I need a nut that sets the bearing clamping on a ball screw and then keeps that setting while the thrust reverses, up to 4.5 kN. It must come off again without harm to the thread.

Datum is the face of the 20 mm collar it presses on. From there the screw has an M15 x 1 thread, and 11.5 mm out a coupling hub begins. The machine's plate surrounds the place with a 40 mm bore and ends 2.2 mm out from the datum; beyond it a spanner and a hex key can reach in from the side. Whatever locks the nut must not bruise the thread: allow for a soft pad 3 mm wide and 2 mm thick under an M4 x 4 set screw.

There will be some oil and chips. We make 2,000 a year.

A second nut as a lock would leave each of the two only some 4 mm of flats outside the plate, so I lock this one with radial set screws on soft pads.

Pad and screw together are 6 mm long. From the thread to a flat of a 22 mm square there is only 3.5 mm of metal, but to a corner, turned to 28 mm, there is 6.5 mm. So the nut is square, and two M4 holes run in through opposite corners, where the screws end just below the surface.

The square part is 8 mm thick. A round boss, 20 mm wide and 2.5 mm long, bears on the collar and brings the flats just outside the plate, where a spanner can reach them. The total of 10.5 mm leaves 1 mm to the hub.

It is C45, sawn from square bar, turned, tapped, cross-drilled and blackened. Bearing face and thread are cut in one chucking, because a face out of square would bend the journal as it tightens.

The model, in CadQuery:

```python
"""Lock nut.

z = 0 is the face toward the coupling hub; the boss bears on the collar, the brief's datum, at z = 10.5.
"""

import cadquery as cq

BEARING_BORE = 15
EDGE = 0.5
COLLAR_D = 20
LOCK_FLATS = 22
LOCK_CORNER_D = 28
LOCK_T = 8
LOCK_BOSS = 2.5
LOCK_SCREWS = (135, 315)

top = LOCK_T + LOCK_BOSS
nut = (
    cq.Workplane("XY")
    .circle(LOCK_CORNER_D / 2)
    .extrude(LOCK_T)
    .edges("%CIRCLE")
    .chamfer(EDGE)
    .intersect(cq.Workplane("XY").rect(LOCK_FLATS, LOCK_FLATS).extrude(LOCK_T))
    .union(cq.Workplane("XY").circle(COLLAR_D / 2).extrude(top))
    .cut(cq.Workplane("XY").circle(BEARING_BORE / 2).extrude(top))  # M15 x 1
)

# Countersunk screw hole along +x, its cone carried on past the corner
corner = LOCK_CORNER_D / 2
screw = (
    cq.Workplane("XY")
    .polyline(
        [
            (0, 0),
            (0, 4 / 2),
            (corner - EDGE, 4 / 2),
            (corner + EDGE, 4 / 2 + 2 * EDGE),
            (corner + EDGE, 0),
        ]
    )
    .close()
    .revolve(360, (0, 0, 0), (1, 0, 0))
    .translate((0, 0, LOCK_T / 2))
)
for angle in LOCK_SCREWS:
    nut = nut.cut(screw.rotate((0, 0, 0), (0, 0, 1), angle))

result = nut
```
